Tall depth staffs stand in four upright sockets on the deck of an underwater robot. Each socket is welded to the deck at its foot only and needs a second hold higher up, on the body's side wall. Heights are from the deck's top.

- Socket: 304 box section, 160 high. The face toward the wall is 60 wide with 8 mm corner radii.
- Side wall: 4 mm 304 sheet, parallel to that face, its top edge at 118 mm.
- The gap between them is 4 mm.
- A 100 N sideways push at the staff's tip, 1,252 mm up, must be carried in both directions.
- It lives in silt and fresh water.
- 160 a year.

A push at the tip makes 100 N x 1.252 m = 125 N m at the deck. A tie high on the wall turns that into a small force: with its middle 88 mm up, it carries 125 / 0.088 = 1.4 kN, pushing or pulling.

The gap equals a stock sheet thickness, so the tie is simply a packing plate of 4 mm stainless 304, laser cut and welded to both neighbours. That leaves no clearance, and neither the sheet nor the wall's bend is exact, so the plate is clamped between socket and wall before the socket's foot is welded to the deck.

It is 40 mm wide because the socket's face is flat for only 44 mm between its rounded corners; that leaves 2 mm at each side for the weld. It is 50 mm high and sits 5 mm below the wall's top edge, which leaves a ledge for a fillet there. Over its 2,000 mm² the push is only 0.7 MPa. The corners are rounded by 3 mm.

The part in FreeCAD (millimetres):

```python
"""Socket pad. Ties a socket to the body's side.
Drawn lying flat, with the middle of its underside at the origin; in place, x runs along the wall and y points up."""

import FreeCAD as App
import Part
from FreeCAD import Vector

SHEET = 4
SOCKET_PAD = (40, 50)


def oblong(w, h, t, r):
    """A plain cut plate with rounded corners."""
    plate = Part.makeBox(w, h, t, Vector(-w / 2, -h / 2, 0))
    corners = [e for e in plate.Edges if abs(e.CenterOfMass.z - t / 2) < 1e-6]
    return plate.makeFillet(r, corners)


result = oblong(*SOCKET_PAD, SHEET, 3)
Part.show(result)
```
